On each side of a crawler's track roller there's a gap to fill on its fixed axle, so that the roller can't wander sideways into the track's lugs.

Measured from the roller's middle, the ball bearing's inner ring ends at 20 mm and the steel link that holds the axle begins at 43 mm. The axle is 15 mm in diameter. The inner ring is about 20 mm across; beyond that are the seal and the turning outer ring, which mustn't be touched.

In a skid turn the roller pushes sideways with about 1 kN. The links are screwed against the axle's ends, and that must stay so: don't let the bearings get clamped between them. The place is wet and gritty. We use 320 a year.

The gap is 43 - 20 = 23 mm. I make the sleeve 22.85 mm long, so 0.15 mm of play remains on each side. The links then seat on the axle's ends and never squeeze the bearings, while the roller can shift by only a few tenths.

An outside diameter of 19.05 mm is a standard bar size and stays inside the 20 mm inner ring, clear of the seal. The bore is 15.5 mm and slides over the axle even with some dirt or zinc on it.

The wall that remains is 1.8 mm, with an area of 96 mm². A side push of 1 kN loads it to about 10 MPa. C45 steel is chosen for faces that keep their length under repeated knocks, where a plastic sleeve would wear and let the roller drift. It is faced and drilled on the lathe, then zinc plated.

CAD program (CadQuery, mm):

```python
"""Roller spacer. Between a bearing's inner ring and the bogie link; z = 0 is its end at the ring, 20 mm from the roller's middle, and z runs outward to the link."""

import cadquery as cq

GUIDE_U = (24, 40)
LINK_U = GUIDE_U[1] + 3
END_PLAY = 0.15

bore = 15.5
outside = 19.05
height = LINK_U - 20 - END_PLAY

result = cq.Workplane("XY").circle(outside / 2).circle(bore / 2).extrude(height)
```
